A tall bookcase end is an 18 mm thick frame round two loose panels. This crosspiece separates the panels and helps carry a fixed shelf.

- The uprights are 202 mm apart. Each has a centred groove 6 wide and 12 deep along its edge.
- Heights from the floor: the lower panel ends at 702 and the upper one begins at 752. Their edges are 5.5 thick and lie 6.5 to 12 mm behind the outer face. Each needs 5 mm of free space beyond its end, and must not be glued.
- The shelf is 22 thick, with its underside at 716, and runs 6 mm into the frame's inner face. Its end brings up to 255 N.
- Humidity swings between 30 and 65%.
- The outer face is on show.
- Quantity: 80 a year.

Three things meet in this rail: two panels and a shelf end. Their cuts set its height. Each panel needs a groove 12 deep and the shelf a housing 22.2 high. With about 9 mm of solid wood between them, that makes 64 mm, from 695 to 759.

I use cherry with the grain along the rail, sawn to length and routed. The grooves are 6 wide, so the panels slide freely. The housing is 6 deep and leaves 12 mm of thickness behind it.

Stub tenons, 11.8 long and 5.8 thick, fit the uprights' grooves with a little room for glue. The panel grooves run out through the ends, so each tenon is 40 high. The 255 N enters at the housing's lower shoulder and leaves through the two tenons, at about 0.55 MPa in shear.

The part in FreeCAD (millimetres):

```python
"""Middle end rail, lying on its outer face; x is the height from the floor."""

import FreeCAD as App
import Part
from FreeCAD import Vector

T = 18  # boards and plywood
FIT = 0.2  # play of a glued joint
DADO = 6  # depth of dados and rebates
SHELF_T = 22
FIXED_Z = (716, 716 + SHELF_T)
FIXED_DADO = (FIXED_Z[0], FIXED_Z[1] + FIT)
END_OPENING = (64, 266)
END_W = END_OPENING[1] - END_OPENING[0]
END_RAIL_Z = (695, 759)
GROOVE = (T / 3, 2 * T / 3)
GROOVE_DEPTH = 12
END_RAIL_L = END_W + 2 * (GROOVE_DEPTH - FIT)
CHEEK = GROOVE[0] + FIT / 2  # stub tenons


def board(x, width, z=(0, T)):
    return Part.makeBox(
        x[1] - x[0], width, z[1] - z[0], Vector(x[0], -width / 2, z[0])
    )


low, high = END_RAIL_Z
result = (
    board((low, high), END_W)
    .fuse(board((low, high), END_RAIL_L, (CHEEK, T - CHEEK)))
    .cut(board((low, low + GROOVE_DEPTH), END_RAIL_L, GROOVE))
    .cut(board((high - GROOVE_DEPTH, high), END_RAIL_L, GROOVE))
    .cut(board(FIXED_DADO, END_W, (T - DADO, T)))
    .removeSplitter()
)
Part.show(result)
```
